In an electron microscope's specimen stage, a cradle tilts from −5° to 60° about a horizontal axis, and this part, needed 60 times a year, joins it to its bearings and worm wheel. Measured forward from the cradle's flat mounting face, two 50 × 65 × 7 mm ball bearings lie at 15 to 22 and 43 to 50 mm, with inner rings 57 mm across; the wheel, of 50 mm bore, lies at 50 to 76 mm with a set screw at 72 mm, and screw heads behind the rear bearing leave a 63 mm circle free. Three M3 × 10 screws on a 53 mm circle hold the cradle and reach 6 mm forward of its face, one of them in line with the set screw. A 2.5 mm flexible shaft must pass through, from up to 27 mm off the axis, 113 mm in front, to a 10 mm collar 15 mm off the axis just ahead of the mounting face; allow 2 kg centred 110 mm behind that face, in high vacuum, and so near the beam the part itself must not be magnetic.

What has to pass through the middle sets the size here, not strength. The collar reaches 20 mm from the axis, so the bore is 42 mm and clears it by 1 mm. The flexible shaft starts farther out, at up to 27 mm, so the mouth flares to 46 mm over 15 mm and leads it in.

I turn the part from hollow 304 bar, which is non-magnetic and saves boring out a solid. The bearing seats are 50.01 mm for a light press. Ahead of them the diameter drops to 49.97 mm, so that bearings and wheel slide on, and a flat takes the wheel's set screw. Behind the rear bearing a 54 mm shoulder touches only the inner ring. The 62 mm flange starts 4 mm farther back, clear of the outer ring, and has three M3 threads for the cradle. The rear bearing is the pivot, so the front one carries about 19.6 × 128.5 / 28 = 90 N.

CAD program (CadQuery, mm):

```python
"""Tilt spindle. Hollow, with a flared mouth that guides the flexible shaft; the bearing seat is 50 k5.

z runs backward along the tilt axis, and the cradle's mounting face is at z = -140; the names in _Y are places along z.
"""

import cadquery as cq

UNDER_TIP = 2  # a blind tapped hole is so much deeper than its screw
RUN = 0.03
LEAD_IN = 0.5

KNOB_Y = -202
CARRIAGE_Y = (-223, -155)
CRADLE_Y = (-140, 81)
CRADLE_SCREW_M, CRADLE_SCREW_LENGTH, CRADLE_SCREW_GRIP = 3, 10, 4
WHEEL_SCREW = (0, 28.5, KNOB_Y - 10)

start = KNOB_Y - 15
nose = (50 - RUN) / 2

part = (
    cq.Workplane("XZ")
    .polyline([
        (46 / 2, start),
        (nose - LEAD_IN, start),
        (nose, start + LEAD_IN),
        (nose, KNOB_Y + 12),
        (50.01 / 2, KNOB_Y + 12),
        (50.01 / 2, CARRIAGE_Y[1]),
        (54 / 2, CARRIAGE_Y[1]),
        (54 / 2, CARRIAGE_Y[1] + 4),
        (62 / 2, CARRIAGE_Y[1] + 4),
        (62 / 2, CRADLE_Y[0]),
        (42 / 2, CRADLE_Y[0]),
        (42 / 2, KNOB_Y),
    ])
    .close()
    .revolve(360, (0, 0), (0, 1))
)

# A flat on the shaft, under the tip of the set screw
flat = cq.Workplane("XY", origin=WHEEL_SCREW).box(12, 4, 7).translate((0, -2, 0))
part = part.cut(flat)

# Tapped holes for the cradle screws
taps = (
    cq.Workplane("XY", origin=(0, 0, CRADLE_Y[0]))
    .polarArray(53 / 2, 90, 360, 3)
    .circle(CRADLE_SCREW_M / 2)
    .extrude(-(CRADLE_SCREW_LENGTH - CRADLE_SCREW_GRIP + UNDER_TIP))
)
part = part.cut(taps)

result = part
```
